- Clamps an 8 AWG branch wire, 3.7 mm across, in a circuit breaker's terminal.
- Datum: the outer face of an aluminium lug, along the screw's axis. The lug is tapped 1/4-28 UNF for 6.5 mm from there. The copper strap under the wire lies 12.4 mm in.
- The screw must be able to reach the strap.
- It is driven with a flat blade through a tunnel in the moulded case, which leaves a radius of 4.3 mm round the axis.
- Torque 2.3 N m.
- Indoors; wires may be changed several times.
- 600,000 a year.

At 2.3 N m the screw presses with about 2.3 / (0.2 × 0.00635) = 1.8 kN, in compression on the wire. Bolt steel 23MnB4, hardened to 28 HRC, keeps thread and slot from wearing.

The shank is 13.5 mm long. The strap lies 12.4 mm from the lug's face, so even with no wire the head stops 1.1 mm short of the lug, and all the force goes to the clamp. A 0.6 mm bevel at the tip starts the thread.

The domed head is 7.8 mm across, 0.4 mm clear of the tunnel at its narrowest side. It is 3 mm high, which allows a slot 1.2 mm wide and 1.7 mm deep with solid metal below.

Head and slot are formed in two blows and the thread is rolled, which suits the volume and wastes no steel. Yellow-passivated zinc guards against rust.

The model, in CadQuery:

```python
"""Lug screw, its axis on Z. Z = 0 is the underside of the head, not the lug's outer face; the shank points to -Z."""

import math

import cadquery as cq

LUG_SCREW_D = 6.35
LUG_SCREW_L = 13.5
LUG_HEAD, LUG_HEAD_H, LUG_RIM, LUG_SLOT, LUG_SLOT_DEEP = 7.8, 3, 1.6, 1.2, 1.7

# radius of the domed head, and the height of the dome halfway out
radius = (LUG_HEAD**2 / 4 + (LUG_HEAD_H - LUG_RIM) ** 2) / (2 * (LUG_HEAD_H - LUG_RIM))
dome_mid = LUG_HEAD_H - radius + math.sqrt(radius**2 - (LUG_HEAD / 4) ** 2)

screw = (
    cq.Workplane("XZ")
    .moveTo(0, -LUG_SCREW_L)
    .lineTo(LUG_SCREW_D / 2 - 0.6, -LUG_SCREW_L)
    .lineTo(LUG_SCREW_D / 2, 0.6 - LUG_SCREW_L)
    .lineTo(LUG_SCREW_D / 2, 0)
    .lineTo(LUG_HEAD / 2, 0)
    .lineTo(LUG_HEAD / 2, LUG_RIM)
    .threePointArc((LUG_HEAD / 4, dome_mid), (0, LUG_HEAD_H))
    .close()
    .revolve(360, (0, 0), (0, 1))
)

slot = cq.Workplane("XY", origin=(0, 0, LUG_HEAD_H)).box(LUG_HEAD + 1, LUG_SLOT, 2 * LUG_SLOT_DEEP)

result = screw.cut(slot)
```
